With the air off, an operator opens a gripper's jaw by pulling this lever (400 a year) outward, with at most 25 N, though it must stand 50 N at its tail. All measured from its 2 mm pivot pin, 12 mm long: the pin passes through a frame 8 mm thick whose outer side lies 3.9 mm outward; 6.3 mm inward and 1.2 mm behind, the jaw's 1.5 mm pin stands 4 to 6 mm above mid-height and must go back at least 3.6 mm against up to 111 N, yet stay untouched at rest. A nipple with a 3 mm air tube leans back out of the frame's side 5.1 mm behind, a magnet to hold it home sits 25.1 mm behind, a plate edge 4.6 mm behind stops the swing, and 38.1 mm behind begins a round boss, 15 mm wide, that reaches 4.9 mm outward; in line with it, 42.6 and 50.6 mm behind, two 5.5 mm screw heads reach 7.8 mm outward.

A long tail and a short cam keep the effort low: 111 N × 7 mm / 42 mm is about 19 N. The lever is milled from annealed 42CrMo4 and hardened, because a 50 N pull bends the strips beside its slot to 550 MPa or more.

Two tabs straddle the frame, 8.2 mm apart, so the lever bears on both ends of the pivot pin. The upper tab's rear edge slants at 22° and pushes the jaw's pin back 4.1 mm; at rest it stands 0.4 mm clear. The tabs are 4.3 mm wide and leave 1.05 mm of wall beside the pivot hole, which is little but enough to survive the quench.

The wall is 2 mm thick and 12 mm high, with a 6 mm slot for the nipple and its tube. A 6 mm pad rests on the frame over the magnet. The tail slopes down to 13.2 mm below mid-height, beyond the boss, where a fingertip can get behind it.

The part in build123d (millimetres):

```python
"""Lever. Two tabs straddle the frame, here called the nose; the upper one's slanted edge pushes the jaw's pin. The long slot clears the nipple and its tube.

The origin is the pivot, at mid-height; x runs forward and y inward. Only NOSE_NEAR, PIVOT and MAGNET_X are measured from the nose's own origin.
"""

from math import radians, tan
from build123d import *

BODY_D = 33
EDGE = 0.3                                  # edge breaks and lead-ins
NOSE_T = 8
NOSE_NEAR = -15.5
PIN_D = 2
PIVOT = (38.1, -11.6)                       # amid the lever's tabs, so that 1 mm of wall stands round the hole for the quench
MAGNET_X = 13
LEVER_H, LEVER_T, LEVER_IN = 12, 2, -4.8
LEVER_GAP = NOSE_T + 0.2                    # between the upper tab and a lower one
LEVER_FRONT, LOWER_FRONT, LOWER_KNEE = 2.2, 0.8, -0.5   # the lower arm ends short of the upper one
TAB_REAR, TAB_KNEE, TAB_END, TAB_ANGLE, TAB_R = -2.1, 1, 7.9, 22, 0.6
TAIL_FROM, TAIL_ANGLE, TAIL_BOTTOM, TAIL_R = -28.8, 43, -13.2, 2.8
TAIL_UNDER, TAIL_BLEND = -28.3, 5
LEVER_SLOT_W, LEVER_SLOT_END = 6, -21.3
FLARE_FROM, FLARE_TO, FLARE_R = -1.3, 0.3, 3
PAD_W, PAD_R = 6, 1                         # a pad on its inner face rests on the nose, over the magnet
PAD_X, PAD_FACE = MAGNET_X - PIVOT[0], NOSE_NEAR - PIVOT[1]
PIVOT_HOLE_D, PIVOT_LEAD = PIN_D + 0.1, 0.2   # still runs free after hardening


def outline(corners, plane=Plane.XY):
    """A sketch through corners (x, y), or (x, y, radius) where rounded."""
    with BuildSketch(plane) as sketch:
        with BuildLine():
            Polyline([corner[:2] for corner in corners], close=True)
        make_face()
        for x, y, radius in (corner for corner in corners if len(corner) == 3):
            fillet(sketch.vertices().sort_by_distance((x, y, 0))[0], radius)
    return sketch.sketch


TAB_PLAN = [(TAB_REAR, LEVER_IN), (LEVER_FRONT, LEVER_IN), (LEVER_FRONT, TAB_END, TAB_R),
            (TAB_REAR + (TAB_END - TAB_KNEE) * tan(radians(TAB_ANGLE)), TAB_END, TAB_R), (TAB_REAR, TAB_KNEE, 2 * TAB_R)]
TAIL_SLOPE = tan(radians(TAIL_ANGLE))
LEVER_SIDE = [(LEVER_FRONT, LEVER_H / 2), (TAIL_FROM, LEVER_H / 2), (TAIL_FROM - (LEVER_H / 2 - TAIL_BOTTOM) / TAIL_SLOPE, TAIL_BOTTOM, TAIL_R),
              (TAIL_UNDER - (-LEVER_H / 2 - TAIL_BOTTOM) / TAIL_SLOPE, TAIL_BOTTOM, TAIL_BLEND), (TAIL_UNDER, -LEVER_H / 2, TAIL_BLEND), (LEVER_FRONT, -LEVER_H / 2)]
LEVER_FLARE = [(FLARE_FROM, LEVER_SLOT_W / 2), (FLARE_TO, LEVER_GAP / 2, FLARE_R), (2 * LEVER_FRONT, LEVER_GAP / 2)]
TAB_LEAD = [(TAB_END, LEVER_GAP / 2 + EDGE), (TAB_END - EDGE - LEVER_GAP / 2, 0), (TAB_END, -LEVER_GAP / 2 - EDGE)]
LOWER_END = [(LEVER_FRONT, LOWER_KNEE), (LOWER_FRONT, LEVER_IN - LEVER_T), (LEVER_FRONT, LEVER_IN - LEVER_T)]
PAD_PLAN = [(PAD_X + u * PAD_W / 2, v * PAD_W / 2, PAD_R) for u, v in ((-1, -1), (-1, 1), (1, 1), (1, -1))]
LEVER_MOUTH = [*LEVER_FLARE, *[(x, -z, *r) for x, z, *r in reversed(LEVER_FLARE)]]

inner_face = Plane.XZ.offset(-LEVER_IN)
with BuildPart() as lever:
    extrude(outline(LEVER_SIDE, inner_face), LEVER_T, dir=(0, -1, 0))
    with BuildSketch(inner_face):
        SlotOverall(-2 * LEVER_SLOT_END, LEVER_SLOT_W)
    extrude(amount=LEVER_T, mode=Mode.SUBTRACT)
    extrude(outline(LEVER_MOUTH, inner_face), LEVER_T, dir=(0, -1, 0), mode=Mode.SUBTRACT)
    chamfer(lever.faces().sort_by(Axis.Y)[0].edges(), EDGE)
    extrude(outline(PAD_PLAN, inner_face), PAD_FACE - LEVER_IN, dir=(0, 1, 0))
    extrude(outline(TAB_PLAN), LEVER_H / 2, both=True)
    with Locations((0, LEVER_IN)):
        Box(LEVER_H, BODY_D, LEVER_GAP, align=(Align.CENTER, Align.MIN, Align.CENTER), mode=Mode.SUBTRACT)
    extrude(outline(LOWER_END), LEVER_H, dir=(0, 0, -1), mode=Mode.SUBTRACT)
    extrude(outline(TAB_LEAD, Plane.YZ), LEVER_H, both=True, mode=Mode.SUBTRACT)
    with Locations((0, 0, LEVER_H / 2)):
        CounterSinkHole(PIVOT_HOLE_D / 2, PIVOT_HOLE_D / 2 + PIVOT_LEAD, counter_sink_angle=90)

result = lever.part
```
